This plate closes the top of a robot's frame, 820 mm up, and carries neck and arms. Origin: the robot's centre; x points back, sizes in mm.

- Four posts below, M5 screws: (-75, ±78), (72, ±78).
- Neck housing, 58 across, through the plate at (4, 0); four M4 screws from above on an 80 circle, at 45°.
- Neck motor below: 12 boss at (-56.15, 0); M3 screws at (-55.4, ±13.4) and (-70.9, ±13.4).
- Arm hangers below, threaded M4: (-23, ±74.7), (13, ±74.7).
- Neck cone's feet above, 2.9 screws from below: (-104, ±20), (92, ±20).
- Shell brackets above, M4 screws from above: about (45, ±103).
- Room: the surrounding bell is 4 thick; its outside runs from x -150 to 121 and y ±141.
- Load: 37.5 N m from one arm.
- 150 a year.

Everything meets this plate flat, so one flat sheet does it: laser-cut and tapped, with no bends. Aluminium 4 mm thick weighs about 0.53 kg; the same plate in steel would weigh 1.5 kg, high up on a robot that must not tip.

The outline follows the bell 13 mm inside its skin. That leaves 9 mm to the inner wall, and still puts metal under the shell brackets near the edge.

Screws that come from above into the plate alone, for the neck housing and the brackets, get M4 threads in it. All others pass through clearance holes into the neighbours. The housing's hole has 0.4 mm of play and the motor's boss the same.

The weak place is round the hanger screws, where an arm's 37.5 N m enters a thin sheet between two posts. A pull test has to prove it.

The model, in FreeCAD:

```python
"""Shoulder plate. x and y start at the robot's centre, z at the plate's underside."""

import math
import FreeCAD as App
import Part
from FreeCAD import Vector

SIDES = (-1, 1)  # left, right
CLEAR = {2.5: 2.9, 3: 3.4, 4: 4.5, 5: 5.5, 6: 6.6, 8: 9}  # ISO 273 clearance holes
BOND = 0.1  # glue line
BODY = [(20, -233, 233, 238, 2.9), (80, -239, 240, 243, 2.9), (190, -240, 241, 245, 2.95), (320, -236, 232, 239, 2.9), (450, -224, 215, 224, 2.85),
        (590, -203, 187, 196, 2.75), (700, -183, 157, 172, 2.75), (790, -161, 132, 152, 2.75), (870, -132, 106, 124, 2.65)]
FRONT_FULLNESS, BODY_DRAFT = 2.2, 1.5
SEAM_X = -65
WALL = 4
HIGH_SCREW = (56, 806)  # x, z
NECK_FEET, NECK_FOOT_PITCH = (-104, 92), 40
SHOULDER_AT = (-5, 152, 790)
SHOULDER_TILT = 12.5
POST_X = (-75, 72)
POST_Y = 78
PLATE_Z = 819
PLATE_T = 4
POSTS = [(x, side * POST_Y) for side in SIDES for x in POST_X]
PLATE_TOP = PLATE_Z + PLATE_T
BRACKET_WIDTH = 16
BRACKET_HOLE = 22
BRACKET_REACH = 0.7 * BRACKET_WIDTH  # from its screw to where the curved shell rests on it
YAW_X = 4
YAW_BODY_D = 58
YAW_PCD = 80
MODULE = 1
CENTRE_PLAY = 0.15
YAW_TEETH = 90
PINION_TEETH = 30
PINION_X = YAW_X - MODULE * (YAW_TEETH + PINION_TEETH) / 2 - CENTRE_PLAY
YAW_MOTOR_OFFSET, YAW_MOTOR_PCD = 7, 31
HOUSING_Z = (-51, -19)
HANGER_T = 4
HANGER_SCREW = (17, 18)


def row_at(rows, station):
    """The sizes at a station, on smooth curves through the rows."""
    k = min(max(sum(row[0] <= station for row in rows) - 1, 0), len(rows) - 2)
    step = rows[k + 1][0] - rows[k][0]
    t = (station - rows[k][0]) / step

    def slope(j, i):
        a, b, c = rows[max(j - 1, 0)], rows[j], rows[min(j + 1, len(rows) - 1)]
        if j in (0, len(rows) - 1):
            return (c[i] - a[i]) / (c[0] - a[0])
        before, after = b[0] - a[0], c[0] - b[0]
        return ((b[i] - a[i]) * after / before + (c[i] - b[i]) * before / after) / (before + after)

    return [(1 + 2 * t) * (1 - t) ** 2 * rows[k][i] + t * (1 - t) ** 2 * step * slope(k, i) + t * t * (3 - 2 * t) * rows[k + 1][i] + t * t * (t - 1) * step * slope(k + 1, i)
            for i in range(1, len(rows[0]))]


def polar(radius, degrees, centre=(0, 0)):
    return centre[0] + radius * math.cos(math.radians(degrees)), centre[1] + radius * math.sin(math.radians(degrees))


def oval_point(a, b, fullness, degrees):
    """A point of an oval with half axes a and b: fullness 2 is an ellipse, 4 nearly a rectangle."""
    c, s = polar(1, degrees)
    reach = (abs(c) ** fullness + abs(s) ** fullness) ** (-1 / fullness)
    return a * c * reach, b * s * reach


def body_level(point, end=None):
    """Below zero inside the body's skin, above zero outside. end: -1 for the front half, 1 for the rear."""
    front, back, half, fullness = row_at(BODY, point.z)
    end = end or (1 if point.x > SEAM_X else -1)
    depth, n, run = (back - SEAM_X, fullness, point.x - SEAM_X) if end > 0 else (SEAM_X - front, FRONT_FULLNESS, SEAM_X - point.x)
    return ((max(run, 0) / depth) ** n + abs(point.y / (half - run * math.tan(math.radians(BODY_DRAFT)))) ** n) ** (1 / n) - 1


def body_normal(point, end=None):
    return Vector(*(body_level(point + step, end) - body_level(point - step, end) for step in (Vector(0.1, 0, 0), Vector(0, 0.1, 0), Vector(0, 0, 0.1)))).normalize()


def crossing(level, start, way, reach=400):
    """Where a line from inside a skin leaves it."""
    low, high = 0, reach
    for _ in range(26):
        middle = (low + high) / 2
        low, high = (middle, high) if level(start + way * middle) < 0 else (low, middle)
    return start + way * low


def frame(origin, x_dir, z_dir):
    return App.Placement(origin, App.Rotation(x_dir, z_dir.cross(x_dir), z_dir, "ZXY"))


def on_body(start, way):
    """The frame that touches the body's skin there: z points out, x lies level."""
    point = crossing(body_level, start, way)
    normal = body_normal(point)
    return frame(point, Vector(0, 0, 1).cross(normal), normal)


def on_side(x, z, side):
    return on_body(Vector(x, 0, z), Vector(0, side, 0))


def sag(skin, radius):
    """How far the skin falls away from a touching plane, at that radius."""
    out = skin.Rotation.multVec(Vector(0, 0, 1))
    return max(-skin.inverse().multVec(crossing(body_level, skin.multVec(Vector(*polar(radius, angle), -20)), out, 40)).z for angle in range(0, 360, 15))


def skin_points(z, end):
    """Points and normals round one half of the body at height z, from the left to the right, starting past the seam."""
    front, back, half, fullness = row_at(BODY, z)
    depth, n = (back - SEAM_X, fullness) if end > 0 else (SEAM_X - front, FRONT_FULLNESS)
    lean = math.tan(math.radians(BODY_DRAFT))
    arc = [(-0.12 * depth, -1), *(oval_point(depth, 1, n, degrees) for degrees in (-90, -83, -72, -60, -48, -36, -24, -12))]
    arc = [*arc, (depth, 0), *((run, -share) for run, share in arc[::-1])]
    points = [Vector(SEAM_X + end * run, share * (half - lean * run), z) for run, share in arc]
    return [(point, body_normal(point, end)) for point in points]


def body_points(z, end, inset=0):
    return [point - Vector(n.x, n.y, 0) * (inset / (1 - n.z ** 2)) for point, n in skin_points(z, end)]


def body_ring(z, inset=0):
    """Points all round the body at height z, from the middle of the back."""
    rear, front = body_points(z, 1, inset)[3:-3], body_points(z, -1, inset)[3:-3]
    left, right = (body_points(z, 1, inset)[k] for k in (1, -2))
    ring = [*rear, right, *front[::-1], left]
    return ring[len(rear) // 2:] + ring[:len(rear) // 2]


def circle_of(diameter, count, start=0):
    return [polar(diameter / 2, start + 360 * k / count) for k in range(count)]


def drill(part, points, diameter):
    """The plate with holes right through it."""
    return part.cut([Part.makeCylinder(diameter / 2, 3 * PLATE_T, Vector(x, y, -PLATE_T)) for x, y in points])


def ring_outline(z, inset):
    """The body's outline at height z as a chain of arcs."""
    points = [Vector(round(p.x, 1), round(p.y, 1), 0) for p in body_ring(z, inset)]
    arcs = [Part.Arc(points[k], points[k + 1], points[(k + 2) % len(points)]).toShape() for k in range(0, len(points), 2)]
    return Part.Face(Part.Wire(arcs))


def outward(origin, side, tilt=0):
    """z to that side and up by tilt, y up."""
    return frame(origin, Vector(-side, 0, 0), Vector(0, side * polar(1, tilt)[0], polar(1, tilt)[1]))


def shoulder_frame(side):
    return outward(Vector(SHOULDER_AT[0], side * SHOULDER_AT[1], SHOULDER_AT[2]), side, SHOULDER_TILT)


def hanger_frame(side):
    return shoulder_frame(side) * frame(Vector(0, 0, HOUSING_Z[0]), Vector(0, 1, 0), Vector(0, 0, -1))


def bracket_frame(skin, foot_z):
    """Under or over a shell screw, on the face that carries its bracket; x points out."""
    out = skin.Rotation.multVec(Vector(0, 0, 1))
    inner = skin.Base - out * (WALL + BOND + sag(skin, BRACKET_REACH))
    return frame(Vector(inner.x, inner.y, foot_z), Vector(out.x, out.y, 0), Vector(0, 0, 1))


def plan(point):
    return point.x, point.y


BRACKET_FRAMES = [bracket_frame(on_side(*HIGH_SCREW, side), PLATE_TOP) for side in SIDES]
BRACKET_SCREWS = [plan(place.multVec(Vector(-BRACKET_HOLE, 0, 0))) for place in BRACKET_FRAMES]
HANGER_CORNER = ((PLATE_Z - HANGER_T / 2 - SHOULDER_AT[2] - (HOUSING_Z[0] - HANGER_T / 2) * polar(1, SHOULDER_TILT)[1]) / polar(1, SHOULDER_TILT)[0], HANGER_T / 2)
HANGER_SEAT = frame(Vector(polar(HANGER_SCREW[0], 90 - SHOULDER_TILT, HANGER_CORNER)[0], 0, polar(HANGER_SCREW[0], 90 - SHOULDER_TILT, HANGER_CORNER)[1]),
                    Vector(0, 1, 0), Vector(polar(1, SHOULDER_TILT)[0], 0, -polar(1, SHOULDER_TILT)[1]))
HANGER_SCREWS = [plan((hanger_frame(side) * HANGER_SEAT).multVec(Vector(way * HANGER_SCREW[1], 0, 0))) for side in SIDES for way in SIDES]
YAW_MOTOR_SCREWS = [polar(YAW_MOTOR_PCD / 2, a, (-YAW_MOTOR_OFFSET, 0)) for a in (60, 120, 240, 300)]
NECK_FOOT_SCREWS = [(x, side * NECK_FOOT_PITCH / 2) for x in NECK_FEET for side in SIDES]
SHOULDER_PLATE_TAPS = {4: [(YAW_X + x, y) for x, y in circle_of(YAW_PCD, 4, 45)] + BRACKET_SCREWS}

plate = ring_outline(PLATE_TOP, 13).extrude(Vector(0, 0, PLATE_T))
plate = drill(plate, [(YAW_X, 0)], YAW_BODY_D + 0.4)
plate = drill(plate, [(PINION_X, 0)], 12.4)
plate = drill(plate, [(PINION_X + x, y) for x, y in YAW_MOTOR_SCREWS] + NECK_FOOT_SCREWS, CLEAR[3])
plate = drill(plate, POSTS, CLEAR[5])
plate = drill(plate, HANGER_SCREWS, CLEAR[4])
plate = drill(plate, SHOULDER_PLATE_TAPS[4], 4)

result = plate
Part.show(result)
```
